This part joins the front right motor of a small racing drone to its arm. Datum: centre of the motor's foot; +x is the aircraft's left, -y the nose, z up.

- Motor: foot leaning 10° toward the nose, 17 mm across, with four tapped M2 lugs on a 22.5 mm circle at 45° to the axes. The shaft's 4 mm clip turns just below the foot.
- A silicone ring, 17 x 14 x 1 mm, lies under the foot's rim and wants squeezing by a fifth.
- Arm: a 3 mm board, underside at z = 0, running inboard 33° from +x toward the tail. Its tongue, 8.5 mm wide, starts 22 mm out and widens at 45° to 13 mm from 35 mm. M2 nuts sit at 26 and 34.5 mm, 0.5 mm tailward of the middle.
- Three 0.8 mm leads run from x = 5.7 to a socket under the arm. Their plug is 7.6 x 1.5 mm.

Load: 20 N down at the motor. Outdoor use; 2,000 a year.

The piece has to turn a leaning motor foot into a flat arm and survive 20 N. I mould it in PA6-GF30, since the twist between the two planes costs nothing in a mould.

An X-shaped pad, 2.2 mm thick, carries the 10°. Where it becomes the 13 mm neck, bending is 20 x 14.5 / (13 x 2.2² / 6) = 28 MPa, well inside the material's strength. Two pockets from below core out the thick part of the neck.

The neck ends in a channel under the arm. Its floor is 2.4 mm thick, and two cheeks, about 2 mm wide, stand beside the tongue with 0.2 mm of play each.

The damper's recess is 0.8 mm deep, which squeezes the ring by a fifth. The motor's screw holes are 2.5 mm, because they follow the mould's pull while the screws lean. A keyhole clears the clip and passes the plug edgewise. The leads then lie in a groove 0.8 mm deep on the nose side, clear of the screw heads.

The part in CadQuery (millimetres):

```python
"""Front right mount."""

import math
import cadquery as cq

TILT = 10  # every rotor leans toward the nose
FRAME_T = 3
FRAME_TOP = 38
FRAME_LOW = FRAME_TOP - FRAME_T
ARM_W = 13
ARMS = {
    "front": dict(foot=(81, -98, 35), way=147, shift=0, pad=14.5, tip=22, lap=15, lane=1),
    "middle": dict(foot=(107.5, 0, 37.5), way=180, shift=8, pad=13, tip=22, lap=13.5, lane=-1),
    "rear": dict(foot=(62, 86, 39.5), way=210, shift=0, pad=14.5, tip=20, lap=12, lane=-1),
}
M2_CLEAR = 2.4
LUG_R = 11.25
LUG_ANGLES = (45, 135, 225, 315)
BASE_VENT_D = 3
RECESS_D, RECESS_H = 17.4, 0.8  # the damper is squeezed by a fifth in it
PAD_T, PAD_TIP_R, PAD_TAPER = 2.2, 2.9, 22
SHAFT_HOLE, LEAD_HOLE_R = 6, 5.5  # the motor's plug passes this keyhole edgewise
PAD_HOLE = 2.5  # along the mould's pull, with room for the leaning screw
LAP_T, LAP_BEVEL = 2.4, 1.3  # the mount laps under the arm and stands out below it, and the nuts' flanges above it
TONGUE_W, TONGUE_R, TONGUE_PLAY = 8.5, 1, 0.2  # the arm ends in a tongue between the mount's two cheeks
FLARE_BACK, CHEEK_FLARE = 2, 1.2  # it widens again so far before the lap's end, and the cheeks follow it so far
LAP_SCREW_TIP, LAP_SCREW_END, LAP_SCREW_OFF = 4, 2.5, 0.5
LEAD_D, GROOVE_AT, GROOVE_W = 0.8, 3.3, 2.6  # the motor's three leads lie sunk in a groove under the lap
SLOPE = math.tan(math.radians(TILT))


def along(arm, s, t=0.0, own=False):
    """The place s along a left arm from its motor, and t beside its middle line; own: measured from the motor's foot."""
    a = ARMS[arm]
    c, n, t = math.cos(math.radians(a["way"])), math.sin(math.radians(a["way"])), t + a["shift"]
    x, y = (0, 0) if own else a["foot"][:2]
    return x + s * c - t * n, y + s * n + t * c


def rounded(corners):
    """A sketch through corners (x, y, radius)."""
    face = cq.Face.makeFromWires(cq.Wire.makePolygon([cq.Vector(x, y, 0) for x, y, _ in corners], close=True))
    for x, y, radius in corners:
        if radius:
            corner = min(face.Vertices(), key=lambda v: math.hypot(v.X - x, v.Y - y))
            face = face.fillet2D(radius, [corner])
    return cq.Sketch().face(face.outerWire())


def prism(outline, z, height):
    """An outline extruded from the level z."""
    return cq.Workplane("XY", origin=(0, 0, z)).placeSketch(outline).extrude(height)


def tongue_corners(arm, flare, own=False, play=0.0):
    """An arm's narrow end, and so much of the 45 degree flare behind it."""
    a, half = ARMS[arm], TONGUE_W / 2 + play
    root = a["tip"] + a["lap"] - FLARE_BACK - play / 2
    side = [(root + flare, half + flare, 0), (root, half, TONGUE_R), (a["tip"] - play, half, TONGUE_R)]
    return [(*along(arm, s, way * t, own), r) for way in (1, -1) for s, t, r in side[::way]]


def lap_screws(arm, own=False):
    a = ARMS[arm]
    return [along(arm, a["tip"] + s, -a["lane"] * LAP_SCREW_OFF, own) for s in (LAP_SCREW_TIP, a["lap"] - LAP_SCREW_END)]


PAD_PLANE = cq.Plane(origin=(0, 0, 0), xDir=(1, 0, 0), normal=(0, -SLOPE, 1))


def motor_point(radius, angle, height):
    """A place on the leaning motor, measured from its foot."""
    return PAD_PLANE.toWorldCoords(
        (radius * math.cos(math.radians(angle)), radius * math.sin(math.radians(angle)), height)
    ).toTuple()


def mount_levels(arm, t, share):
    """Top and underside of a mount's neck at t: the leaning pad at share 0, the flat arm and its lap at share 1."""
    a = ARMS[arm]
    pad = SLOPE * along(arm, a["pad"], t, True)[1]
    top, ease = FRAME_TOP - a["foot"][2], share * share * (3 - 2 * share)
    low = pad - PAD_T / math.cos(math.radians(TILT))
    return pad + (top - pad) * ease, low + (top - FRAME_T - LAP_T - low) * ease


def neck_section(arm, s, share):
    w, bevel = ARM_W / 2, LAP_BEVEL * share
    points = []
    for way in (1, -1):
        top, low = mount_levels(arm, way * w, share)
        side = [(*along(arm, s, way * (w - 0.05 * share), True), top), (*along(arm, s, way * w, True), low + LAP_BEVEL),
                (*along(arm, s, way * (w - bevel), True), low)]
        points += side[::way]
    return cq.Wire.makePolygon([cq.Vector(*p) for p in points], close=True)


def mount_groove(arm):
    """Plan of the leads' groove; it opens toward their plug."""
    a = ARMS[arm]
    end, near, far = a["tip"] + a["lap"], GROOVE_AT - GROOVE_W / 2, GROOVE_AT + GROOVE_W / 2
    corners = [(a["pad"], near), (end - 2, near), (end + 1, near - 1.5), (end + 1, far), (a["pad"], far)]
    return rounded([(*along(arm, s, a["lane"] * t, True), 0) for s, t in corners])


def mount_pockets(arm):
    """Two pockets from below core out the neck where it is thickest"""
    a = ARMS[arm]
    outline = cq.Sketch().rect(2, 2.8).vertices().fillet(0.7).reset()
    x_dir = (math.cos(math.radians(a["way"])), math.sin(math.radians(a["way"])), 0)
    pockets = cq.Workplane("XY")
    for t in (-2.4, 2.4):
        z = min(mount_levels(arm, t, share)[0] for share in (0.6, 1)) - PAD_T
        plane = cq.Plane(origin=(*along(arm, a["tip"] - 3, t, True), z), xDir=x_dir, normal=(0, 0, -1))
        pockets = pockets.add(cq.Workplane(plane).placeSketch(outline).extrude(6, taper=-2))
    return pockets.combine()


def mount_recess():
    """The damper's bed; its wall flares by more than the pad leans, so that it draws"""
    return cq.Solid.makeCone(
        RECESS_D / 2, RECESS_D / 2 + 0.25, 1, pnt=cq.Vector(*motor_point(0, 0, -RECESS_H)), dir=PAD_PLANE.zDir
    )


arm = "front"
side = -1

a, w = ARMS[arm], ARM_W / 2
apex = LUG_R + PAD_TIP_R / math.sin(math.radians(PAD_TAPER))
notch = apex * math.sin(math.radians(PAD_TAPER)) / math.sin(math.radians(45 + PAD_TAPER))
middle = -0.7 * PAD_T
star = rounded([(*motor_point(r, angle + turn, middle)[:2], radius) for angle in LUG_ANGLES
                for r, turn, radius in ((notch, -45, 0), (apex, 0, PAD_TIP_R))])
root = rounded([(*along(arm, s, t, True), 0) for s, t in ((a["pad"], w), (0, w - a["shift"]), (0, -w - a["shift"]), (a["pad"], -w))])
neck = [neck_section(arm, a["pad"] + (a["tip"] - 1 - a["pad"]) * k / 4, k / 4) for k in range(5)]
cheek, beyond = a["tip"] + a["lap"] - FLARE_BACK - TONGUE_PLAY / 2 + CHEEK_FLARE, a["tip"] + a["lap"] + 1
nest = rounded(tongue_corners(arm, CHEEK_FLARE, True, TONGUE_PLAY)
               + [(*along(arm, s, t, True), 0) for s, t in ((cheek, -ARM_W), (beyond, -ARM_W), (beyond, ARM_W), (cheek, ARM_W))])
seat, groove, pockets, recess = FRAME_LOW - a["foot"][2], mount_groove(arm), mount_pockets(arm), mount_recess()

slab = cq.Workplane(PAD_PLANE).workplane(offset=-PAD_T).box(100, 100, PAD_T, centered=(True, True, False))
lap_way = cq.Vector(math.cos(math.radians(a["way"])), math.sin(math.radians(a["way"])), 0)
keyhole = (
    cq.Workplane("XY", origin=(*motor_point(0, 0, middle)[:2], -10))
    .circle(SHAFT_HOLE / 2)
    .extrude(20)
    .center(-LEAD_HOLE_R / 2, 0)
    .slot2D(LEAD_HOLE_R + BASE_VENT_D, BASE_VENT_D)
    .extrude(20)
)
pad_holes = (
    cq.Workplane("XY")
    .pushPoints([motor_point(LUG_R, angle, -PAD_T / 2) for angle in LUG_ANGLES])
    .cylinder(8, PAD_HOLE / 2)
)
lap_holes = (
    cq.Workplane("XY", origin=(0, 0, seat))
    .pushPoints(lap_screws(arm, True))
    .cylinder(8, M2_CLEAR / 2)
)

part = (
    prism(star, -10, 20)
    .union(prism(root, -10, 20))
    .intersect(slab)
    .union(cq.Workplane(obj=cq.Solid.makeLoft(neck)))
    .union(cq.Workplane(obj=cq.Solid.extrudeLinear(neck[-1], [], lap_way * (a["lap"] + 1))))
    .cut(prism(nest, seat, FRAME_T + 1))
    .cut(prism(groove, seat - LAP_T + LEAD_D, -LAP_T))
    .cut(pockets)
    .cut(cq.Workplane(obj=recess))
    .cut(pad_holes)
    .cut(lap_holes)
    .cut(keyhole)
)
if side < 0:
    part = part.mirror("YZ")

result = part
```
